A golf club is clamped in a rotating spindle by two-piece bands. This is the half of a band that stays in place while the other half is opened by a lever.

- The spindle is 52 mm in diameter; the band may take 20 mm of its length.
- The other half meets this one across the spindle's centre plane. Between them 3 mm must stay free, shared equally, so that the clamp can close.
- An M5 screw on one side and an M5 clamping rod on the other come through the other half, 33 mm from the axis. Both reach 11 mm past the centre plane and need a firm hold here.
- Allow 1 kN of pull on each.
- Nothing may stand more than 45 mm from the axis, as the spindle turns close to a plate.

20 a year are needed.

The screws need thread, so the half band gets two solid ears, tapped M5. They are 12.5 mm deep, and screw and rod engage over 9.5 mm, nearly twice their diameter. Steel holds such a thread through many openings better than aluminium, hence S235.

The band itself is 4 mm thick and 20 mm wide; 1 kN along it gives 12.5 MPa, and the screw's offset of 5 mm adds up to 95 MPa of bending beside the ear. The ears reach 39 mm sideways and 14 mm down, so their rounded corners lie about 41 mm from the axis, inside the 45 mm limit. A 4.5 mm fillet joins each ear to the band, where the screw's pull bends it.

The faces stop 1.5 mm short of the centre plane, which is this half's share of the gap. The piece is milled from a block, since a bent strip would need ears welded on and would not keep its round seat.

CAD program (CadQuery, mm):

```python
"""Lower strap, drawn upside down: z is the spindle's axis, and down is +y."""

import cadquery as cq

SIDES = (-1, 1)  # left, right

SPINDLE_D = 52
JAW_GAP = 1.5
BAND_W = 20
BAND_D = 60
EAR_X = 39
EAR_H = 14
BAND_SCREW_X = 33

hole = 5

ears = cq.Workplane("XY").rect(2 * EAR_X, 2 * EAR_H).extrude(BAND_W).edges("|Z").fillet(1)
lower = (
    cq.Workplane("XY")
    .center(0, JAW_GAP + BAND_D / 2)
    .rect(2 * EAR_X, BAND_D)
    .extrude(BAND_W)
)
screws = (
    cq.Workplane("XZ", origin=(0, JAW_GAP, BAND_W / 2))
    .pushPoints([(side * BAND_SCREW_X, 0) for side in SIDES])
    .circle(hole / 2)
    .extrude(-(EAR_H - JAW_GAP))
)

half = (
    cq.Workplane("XY")
    .circle(BAND_D / 2)
    .extrude(BAND_W)
    .union(ears)
    .edges("|Z")
    .edges(cq.selectors.BoxSelector((1 - BAND_D / 2, -BAND_D, 0), (BAND_D / 2 - 1, BAND_D, BAND_W)))
    .fillet(4.5)
    .cut(cq.Workplane("XY").circle(SPINDLE_D / 2).extrude(BAND_W))
    .intersect(lower)
    .cut(screws)
)

result = half
```
